- Leads both runs of a hoist's chain out of the body, carries the limit rocker and one side of the chain bag, and stops the chain's strikers if a limit switch fails.
- Datum: centre of the body's underside, z up.
- Frame opening 152 x 94 mm. Its seat at z 12 is two ledges along the long sides, from y ±31.5 outward; the chain guide between them can rise 0.5 mm before the frame stops it. M6 threads above at (±67, ±39) in the frame, (±67, ±23) in the chain guide and (±9, 0) in the chain stripper.
- Chain 11.2 x 34, 37 wide, links crossed, at x -41.8 (slack) and 41.8 (load); each run swings 6.1 mm along x.
- Strikers, up to 72 mm across, must stop at z -14.5 (slack) and -22.5 (load). Worst case 48 kN on the load side and 77 kN on the slack side.
- Rocker: 8 mm pin along y at z -16. Its ears, 34 across, turn between the pin's supports, and its forks, 61 wide inside from x ±16 outward, pass round the strikers' stops. The chain bag, some 10 kg when full, hangs by one side on the same pin, from a fork 52 wide inside. Two springs, 8 mm across and 16 long, press on its top at z -7, at (27, 37) and (-27, -37).
- Gritty and wet. 3,000 a year.

Rubbing chain and a blow of up to 77 kN call for iron, and ductile iron bends before it cracks. Sand casting forms the plate, the bosses and the cross-shaped openings in one piece.

The plate is 28 mm thick and 150 x 92, 1 mm clear of the frame all round, so the force goes up into the seat and should not reach the ten M6 screws. Their heads are sunk 22.5 mm, which leaves 5.5 mm of iron under them.

The blow on the slack side sets the thickness. The pads press about 12.5 mm inside the seat's ledges, there with 38.5 kN each, so 480 N m bends the plate across its middle. In a plate of 12 mm, which the seat at z 12 would allow, openings and screw holes leave a section modulus of about 1,000 mm³: 480 MPa even if all of it shares the load, where ductile iron yields at 250 to 320. Such a plate bows and pries on the screws. At 28 mm, the 10 mm strip outside the slack opening, which takes some 290 N m, sees 220 MPa.

The rocker leaves no room below, so the plate grows upward. The frame's designer is asked to raise the seat from z 12 to z 28, and the designers of the chain guide and the stripper to make these 16 mm shorter at the foot. The M6 threads in all three move up by as much. Until all three are changed, this guide does not fit and must not be made: on the seat at z 12 it would hang 16 mm too low.

Each opening is a cross with 1.3 mm of room round the links, plus the swing, and flares at its mouth so that links do not catch. It cuts the boss below, 42 x 55, into two pads astride the chain. About 600 mm² remains on the load side and 625 on the slack side: 80 MPa and 123. The pads are milled to height.

Two lugs hold the rocker's pin. Pockets 9 mm deep give the 16 mm springs their length.

CAD program (CadQuery, mm):

```python
"""Lower guide."""

import math
import cadquery as cq

WIRE = 11.2
PITCH = 34
LINK_W = 37
WHEEL_R = 44.85
SWING = WHEEL_R - math.sqrt(WHEEL_R ** 2 - ((PITCH + WIRE) / 2) ** 2)  # each pocket of the chain wheel above draws the hanging chain in by this much
BODY_H = 260
BODY_Y = 15
BODY_BOTTOM = BODY_Y - BODY_H / 2
ROOT_R = 1.5
CLEARANCE = {3: 3.2, 4: 4.5, 5: 5.5, 6: 6.6, 8: 9}


def corners(x, y, at=(0, 0)):
    return [(at[0] + i * x, at[1] + j * y) for j in (1, -1) for i in (-1, 1)]


GUIDE_FOOT = -87  # where the frame's seat must be, 16 higher than it is; the plate below it is 28 thick, to bear the strikers' blow between the ledges
CHAIN_ROOM = 1.3
GUIDE_SCREWS = corners(67, 23)
SAND_DRAFT, SAND_STOCK, SAND_R = 1.5, 2, 2.5
MOUTH_L, MOUTH_W, MOUTH_PLAY, MOUTH_SCREWS, STRIPPER_SCREWS = 152, 94, 1, corners(67, 39), (-9, 9)
MOUTH_COUNTERBORE = (11, 22.5)  # leaves 5.5 under the screws' heads
STRANDS, LANDINGS, LANDING_SIZE, LANDING_R, LANDING_FLARE = (SWING / 2 - WHEEL_R, WHEEL_R - SWING / 2), (-14.5, -22.5), (42, 55), 16, (4, 25)
ROCKER_Y = -131
CENTRING_AT, CENTRING_POCKET, CENTRING_DEPTH = [(27, 37), (-27, -37)], 8.5, 9  # two springs in pockets of the guide hold the rocker level
ROCKER_PIN = 8
PIVOT_LUG = (16, 7)
PIVOT_SPAN = 43


def slope(angle):
    return math.tan(math.radians(angle))


def bore(d, z0, z1, at):
    return cq.Workplane("XY", origin=(0, 0, z0)).pushPoints(at).circle(d / 2).extrude(z1 - z0)


def pad(size, at, r, root, tip, draft):
    """A drafted block with round corners, of these sizes at its tip."""
    more = abs(tip - root) * slope(draft)
    outline = cq.Sketch().rect(size[0] + 2 * more, size[1] + 2 * more).vertices().fillet(r + more)
    return cq.Workplane("XY", origin=(*at, root)).placeSketch(outline).extrude(tip - root, taper=draft)


FAR = 400  # past the end of any piece


def chain_cross(room):
    """The opening for the flat and the upright links of a swinging strand."""
    x0, x1 = ((size + SWING) / 2 + room for size in (WIRE, LINK_W))
    y0, y1 = (size / 2 + room for size in (WIRE, LINK_W))
    points = [
        (x1, -y0), (x1, y0), (x0, y0), (x0, y1), (-x0, y1), (-x0, y0),
        (-x1, y0), (-x1, -y0), (-x0, -y0), (-x0, -y1), (x0, -y1), (x0, -y0),
    ]
    return cq.Sketch().polygon(points + points[:1]).vertices("<X or >X or <Y or >Y").fillet(WIRE / 2)


# Lies with its underside on z = 0; the chain's crosses open downward through the landings.
thick, pin = GUIDE_FOOT - BODY_BOTTOM, ROCKER_Y - BODY_BOTTOM
top = thick + SAND_STOCK
flare, angle = LANDING_FLARE

guide = (
    cq.Workplane("XY")
    .rect(MOUTH_L - 2 * MOUTH_PLAY, MOUTH_W - 2 * MOUTH_PLAY)
    .extrude(thick)
    .edges("|Z")
    .fillet(6)
)

# lugs for the rocker's pin
lug_end = (
    cq.Workplane("XZ", origin=(0, 0, (top + pin) / 2))
    .slot2D(top - pin + 1.1 * PIVOT_LUG[0], 1.1 * PIVOT_LUG[0], 90)
    .extrude(MOUTH_W, both=True)
)
for y in (-PIVOT_SPAN / 2, PIVOT_SPAN / 2):
    lug = pad(PIVOT_LUG, (0, y), ROOT_R, 1, pin - PIVOT_LUG[0] / 2 - 1, 1.2)
    guide = guide.union(lug.intersect(lug_end))

for x, z in zip(STRANDS, LANDINGS):
    guide = guide.union(pad(LANDING_SIZE, (x, 0), LANDING_R, 1, z - SAND_STOCK, SAND_DRAFT))

# the feet of the lugs and landings
guide = guide.edges(cq.selectors.BoxSelector((-70, -40, -0.5), (70, 40, 0.5), boundingbox=True)).fillet(SAND_R)

for x, z in zip(STRANDS, LANDINGS):
    mouth, throat = z - SAND_STOCK, CHAIN_ROOM + (top - z - flare) * slope(SAND_DRAFT)
    opening = cq.Workplane("XY", origin=(x, 0, mouth))
    guide = guide.cut(
        opening.placeSketch(chain_cross(CHAIN_ROOM + (top - mouth) * slope(SAND_DRAFT)))
        .extrude(top - mouth, taper=SAND_DRAFT)
    )
    guide = guide.cut(
        opening.placeSketch(chain_cross(throat + (flare + SAND_STOCK) * slope(angle)))
        .extrude(2 * flare + SAND_STOCK, taper=angle)
    )
    guide = guide.cut(cq.Workplane("XY", origin=(x, 0, z)).rect(LANDING_SIZE[1], FAR).extrude(-FAR))

screws = MOUTH_SCREWS + GUIDE_SCREWS + [(x, 0) for x in STRIPPER_SCREWS]
guide = (
    guide
    .cut(cq.Workplane("XZ", origin=(0, 0, pin)).circle(ROCKER_PIN / 2).extrude(FAR / 2, both=True))
    .cut(bore(CLEARANCE[6], 0, thick, screws))
    .cut(bore(MOUTH_COUNTERBORE[0], -SAND_R, MOUTH_COUNTERBORE[1], screws))
    .cut(bore(CENTRING_POCKET, 0, CENTRING_DEPTH, CENTRING_AT))
)

result = guide
```
